Under a roller conveyor, two parallel rods span between a pair of side plates and carry the drive's mounting plate.

- Side plates: 3 mm stainless sheet with 11 mm holes, their inner faces 1,183.9 mm apart. An M10 x 20 button screw enters each rod end from outside.
- Mounting plate: 6.35 mm stainless, its middle 96 mm from one side plate. The rods pass through it and are welded to it.
- Load: at the motor's rated torque, the drive chain pulls the mounting plate upward with 1,390 N. The rods lie 142 mm apart, and the line of the pull passes between them, 15 mm from one. Struts near the plate help, but the rods should stand it alone.
- The rods also keep the side plates at their distance.
- Wiped down wet.
- 240 a year.

The rod nearer the pull takes 1,390 x 127 / 142 = 1,243 N at 96 mm from one end, so the bending moment is 1,243 x 96 x 1,088 / 1,184 = 110 N m. In a 19.05 mm bar, with a section modulus of 679 mm³, that is 162 N/mm². Grade 304 yields at about 205. A 12.7 mm bar would see over 500 and bend.

At its peak the motor pulls twice as hard. Alone, this rod would then see about 320 N/mm² and bend too, so the struts must be screwed tight before the drive runs.

I saw bright round bar to 1,183.9 mm and leave its surface as bought, since the mounting plate only needs a hole to slide over it. The ends are square, because the side plates pull up against them and take their distance from the rod's length.

Each end is tapped M10, 20 mm deep. The screw reaches 17 mm in, so it clamps the sheet before it bottoms. The thread stays far from the loaded section. Stainless bar needs no coating where it is wiped wet.

The model, in build123d:

```python
"""Tie rod."""

from build123d import *

G14 = 13.16  # G1/4 pipe thread, ISO 228
PITCH = {3: 0.5, 4: 0.7, 5: 0.8, 6: 1, 8: 1.25, 10: 1.5, 12: 1.75, 16: 2, 18: 1, 20: 1.5, 22: 1.5, 32: 1.5, G14: 1.337}
ABOVE, BELOW = (Align.CENTER, Align.CENTER, Align.MIN), (Align.CENTER, Align.CENTER, Align.MAX)
FLIP = Rot(180, 0, 0)
STOUT = 3.04
BED_Y = 595
TIE_D = 19.05


def drill(places, d, depth, start=0.25):
    """Holes that enter at these places, against their Z."""
    with Locations(*[place * Pos(0, 0, start) for place in places]):
        Cylinder(d / 2, depth + start, align=BELOW, mode=Mode.SUBTRACT)


def tap_blind(places, m, depth):
    """Blind threads, with the core hole that runs on under them."""
    drill(places, m, depth)
    drill(places, round(m - PITCH[m], 1), depth + 3 * PITCH[m])


d = TIE_D
length = 2 * (BED_Y - STOUT)
m = 10
depth = 20
ends = 2

with BuildPart() as bar:
    Cylinder(d / 2, length, align=ABOVE)
    tap_blind([FLIP, Pos(0, 0, length)][:ends], m, depth)

result = bar.part
```
